Two position sensors inside a robot tool changer send their signals out through this plate, which closes the well where their leads lie. Measured from the centre of its outer face, it carries two M12 panel connectors at ±10 along its short side, each sealed by a 12 × 1 O-ring and tightened from behind with a 14 mm nut and a socket 22 across. The body's recess is 65.6 × 48.6 and 4 deep, with M4 threads at 53 × 36; behind it the well is 38 across and 47 deep, and a 41 × 1.5 O-ring lies round its mouth. Each 3 mm lead, 3.6 over its sleeve, must be tied down with a 2.5 mm cable tie so that shaking never pulls on the solder, and must bend away from the seal. 300 are needed a year.

The leads need an anchor that moves with the connectors, so the tie points belong on the plate. I mill plate and two saddles in one piece from 6061-T6 flat bar, then drill, tumble and anodise it.

The plate is 65 × 48 × 4, flush with the body. Connector holes are 12.2, each with a 14.7 recess 0.8 deep that squeezes the 1 mm cord by 20%.

The saddles stand 11 either side of centre, 3 thick and 8 wide. Their nearest corners are 11.6 from a connector's axis, so the 22 socket just passes, and the 19 between them admits a 16 cutter. A 4 mm hole, 8.5 behind the plate, takes the tie. The saddle's top slopes 20°, which steers the lead down into the well and away from the seal.

CAD program (FreeCAD, mm):

```python
"""Connector plate."""

from math import cos, radians, sin
import FreeCAD as App
import Part
from FreeCAD import Vector

CLEAR = {4: 4.5, 5: 5.5, 6: 6.6, 8: 8.6, 10: 11}
CONNECTOR_GROOVE = (12, 14.7, 0.8)
PANEL_W = 65
PANEL_H = 48
PANEL_ROUND = 4
PANEL_PITCH = (53, 36)
PANEL_M = 4
PANEL_T = 4
CONNECTOR_YS = (-10, 10)
CONNECTOR_HOLE = 12.2
SADDLE_Y, SADDLE_T, SADDLE_W, SADDLE_H, SADDLE_ROUND, SADDLE_SLOPE, SADDLE_TURNS = 11, 3, 8, 14, 1, 20, (0, 180)
TIE_HOLE, TIE_HOLE_H, TIE_SEAT = 4, 8.5, 4  # for a tie 2.5 wide; the sloping seat counts from the hole's axis


def circle(d, angles, z=0):
    """Points of a bolt circle."""
    return [Vector(d / 2 * cos(radians(a)), d / 2 * sin(radians(a)), z) for a in angles]


def corners(w, h):
    return [(-w / 2, -h / 2), (w / 2, -h / 2), (w / 2, h / 2), (-w / 2, h / 2)]


def bore(d, depth, x, y):
    return Part.makeCylinder(d / 2, depth, Vector(x, y, 0), Vector(0, 0, -1))


def rounded(w, h, radius, depth, at):
    """A block with rounded upright edges, down from the middle of its top."""
    block = Part.makeBox(w, h, depth, at - Vector(w / 2, h / 2, depth))
    upright = [e for e in block.Edges if abs(e.BoundBox.ZLength - depth) < 1e-3]
    return block.makeFillet(radius, upright)


def tie_hole(turn):
    """The middle of a saddle's hole on the connector plate; y runs down the slope, toward the connector, and -z points to the lead."""
    saddle = App.Placement(Vector(-SADDLE_Y, 0, -PANEL_T - TIE_HOLE_H), App.Rotation(Vector(1, 0, 0), SADDLE_SLOPE))
    return App.Placement(Vector(0, 0, 0), App.Rotation(Vector(0, 0, 1), turn)) * saddle


panel = rounded(PANEL_W, PANEL_H, PANEL_ROUND, PANEL_T, Vector(0, 0, 0))
saddles = [rounded(SADDLE_T, SADDLE_W, SADDLE_ROUND, SADDLE_H, p) for p in circle(2 * SADDLE_Y, SADDLE_TURNS, -PANEL_T)]
panel = panel.multiFuse(saddles).removeSplitter()

for x, y in corners(*PANEL_PITCH):
    panel = panel.cut(bore(CLEAR[PANEL_M], PANEL_T, x, y))
for y in CONNECTOR_YS:
    panel = panel.cut(bore(CONNECTOR_HOLE, PANEL_T, 0, y))
    panel = panel.cut(bore(*CONNECTOR_GROOVE[1:], 0, y))

for turn in SADDLE_TURNS:
    hole = Part.makeCylinder(TIE_HOLE / 2, 2 * SADDLE_T, Vector(-SADDLE_T, 0, 0), Vector(1, 0, 0))
    seat = Part.makeBox(2 * SADDLE_T, 2 * SADDLE_W, SADDLE_H, Vector(-SADDLE_T, -SADDLE_W, -TIE_SEAT - SADDLE_H))
    for tool in (hole, seat):
        panel = panel.cut(tool.transformed(tie_hole(turn).toMatrix()))

result = panel.removeSplitter()
Part.show(result)
```
